We need the left antenna of a toy bee, 200,000 a year. Children will pull it, bend it and fall on it: it must hold a 90 N pull, and its tip must be blunt.

Datum: x forward from the seam between head shell and face, y left from the middle, z up from the floor. The antenna is trapped in that seam when the face goes on. Shell and face together leave an opening 3.4 mm square, centred on x 0, y 4.2. The crown there is at z 80 and slopes down outward by 8 degrees; its wall is 1.5 mm thick. Under it, measured square to the crown, there is free room from 1.7 to 5 mm deep, 2.8 mm forward of the seam and 4.7 mm to each side of the opening's middle. Behind the seam the head is open. The right antenna, a mirror image, shares this room, so the left one must stay on its own side of y 0.

The antenna should curve up and outward, ending below z 105 and inside y 28. Its back is seldom seen.

The pull decides the root and the falls decide the material. Polypropylene bends and recovers where a stiffer plastic would snap, and it moulds glossy.

A 3.3 mm square neck fills the opening, so the antenna cannot turn. At 90 N in line with the neck it carries 90 / 10.9 = 8 MPa. A pull straight up on the ball acts 15 mm to the side of the neck, whose section modulus is 3.3³ / 6 = 6 mm³: 90 x 15 / 6 = 225 MPa, far over polypropylene's yield of about 30 MPa. So the neck gives and the antenna leans into the pull, and no sum here shows that it then holds. Moulded samples must be pulled by the ball with 90 N, upward and sideways, before the part is released; if a neck tears, neck and opening must both grow. Under the crown it ends in a flange 5 x 6.6 mm and 2.4 mm thick, tilted 8 degrees with the crown, which cannot pass the opening. No screw or glue is needed.

The stem is 4.8 mm thick and curves out to an 8 mm ball, which gives the blunt tip at z 95.

A solid stem and ball would sink as they cool, so both are cored from behind. A groove 1.6 mm wide runs along the stem to just past its middle and leaves 1.6 mm at each side and 2.1 mm in front. A 4 mm hole cores the ball. Both open straight back, so the mould needs no slide.

The part in CadQuery (millimetres):

```python
"""Left antenna. A tough, glossy stem with a ball, cored from behind. Its square root is trapped in the head seam: a pull of 90 N in line with the neck is 8 MPa in the neck and 3 MPa of shear in the flange.
The seam lies at x = 29 here, not at 0 as in the brief; y and z are the brief's."""

from math import cos, radians, sin, tan
import cadquery as cq

WALL = 1.5  # shells, face and door
THIN = 1.2  # ribs and small mouldings
DRAFT = 0.75
SLOPE = tan(radians(DRAFT))
GAP = 0.1  # between mouldings that stand still
SIDES = (1, -1)  # left, right
BODY = [  # segments from tail to head; each row is x, half width, back, belly
    [(-102, 19.8, 56.1, 16.5), (-100, 22, 58.2, 14.3), (-96, 25.2, 61.1, 11), (-90, 28.2, 63.7, 8.4), (-84.6, 29.8, 65, 7)],
    [(-84, 30.6, 65.9, 6.2), (-76, 30.9, 66.7, 5.8), (-68.3, 30.7, 66.8, 6)],
    [(-67.7, 31.8, 67.9, 5), (-58, 31.9, 67.8, 5.2), (-49, 31.2, 66.6, 6.5)],
    [(-48.3, 32.3, 67.7, 5.5), (-40, 31.3, 65.9, 7), (-32.6, 29.7, 63.4, 9.5)],
    [(-32, 30.6, 64.3, 8.6), (-25.4, 30.5, 64.7, 9.2)],
    [(-24.6, 29.3, 63.4, 10.4), (-12, 29, 64.3, 11.5), (0.8, 28.3, 65.5, 14)],
    [(1.5, 29.8, 67.3, 13), (6, 29.3, 70, 16), (11, 28, 73, 19.5)],
    [(11.8, 26.8, 72.4, 21.3), (20, 28.9, 78, 21.2), (29, 29.8, 80.3, 21)],
]
HEAD_X = BODY[-1][-1][0]
HEAD_TOP = BODY[-1][-1][2]
ANTENNA = [(3.4, 77.5), (4.4, 80.5), (6.7, 84.3), (12, 88.5), (19.2, 91)]  # y, z of the stem's middle
STEM_D, BALL_D = 4.8, 8
NECK_Y, NECK_LEAN, NECK, COLLAR, COLLAR_W = 4.2, 8, 3.3, 5.6, 6.6  # square root of an antenna and its flange
ON_END = (True, True, False)


def post(at, d, root, tip, plane="XY"):
    """A boss or hole square to the plane, d across at its tip."""
    plane = cq.Plane.named(plane)
    height = abs(tip - root)
    return cq.Solid.makeCone(d / 2 + height * SLOPE, d / 2, height, plane.toWorldCoords((*at, root)), plane.zDir * (1 if tip > root else -1))


def antenna_seat(side):
    """The plane of the head seam at an antenna, with its y square to the crown there."""
    return cq.Plane(origin=(HEAD_X, side * NECK_Y, HEAD_TOP - 0.3), xDir=(0, cos(radians(NECK_LEAN)), -side * sin(radians(NECK_LEAN))), normal=(1, 0, 0))


lean = cq.Plane(origin=antenna_seat(1).origin, xDir=(1, 0, 0), normal=antenna_seat(1).yDir)
path = cq.Workplane("YZ", origin=(HEAD_X, 0, 0)).spline(ANTENNA)
middle = path.val()

antenna = (
    cq.Workplane(cq.Plane(origin=middle.positionAt(0), xDir=(1, 0, 0), normal=middle.tangentAt(0)))
    .circle(STEM_D / 2)
    .sweep(path)
    .union(cq.Workplane("YZ", origin=(HEAD_X, *ANTENNA[-1])).sphere(BALL_D / 2))
    .intersect(cq.Workplane(lean).workplane(offset=GAP).box(60, 60, 60, centered=ON_END))
    .union(cq.Workplane("XY", origin=(HEAD_X, NECK_Y, HEAD_TOP - 1.2)).box(NECK, NECK, 3))
    .union(cq.Workplane(lean).workplane(offset=-WALL - 0.55 - 2 * THIN).box(COLLAR - 0.6, COLLAR_W, 2 * THIN, centered=ON_END))
)

# the groove along the stem
across = cq.Vector(1, 0, 0)
left, right = (
    [
        (p.y, p.z)
        for p in (middle.positionAt(t) + across.cross(middle.tangentAt(t)) * (side * STEM_D / 6) for t in (0.24, 0.4, 0.6, 0.8, 1))
    ]
    for side in SIDES
)
end = middle.positionAt(0.24) - middle.tangentAt(0.24) * (STEM_D / 6)
groove = (
    cq.Workplane("YZ", origin=(HEAD_X - STEM_D, 0, 0))
    .moveTo(*left[0])
    .spline(left[1:], includeCurrent=True)
    .lineTo(*right[-1])
    .spline(right[-2::-1], includeCurrent=True)
    .threePointArc((end.y, end.z), left[0])
    .close()
    .extrude(STEM_D + 0.3)
)
antenna = antenna.cut(groove).cut(cq.Workplane(obj=post(ANTENNA[-1], BALL_D - 4, HEAD_X - BALL_D, HEAD_X + 1.2, "YZ")))

result = antenna
```
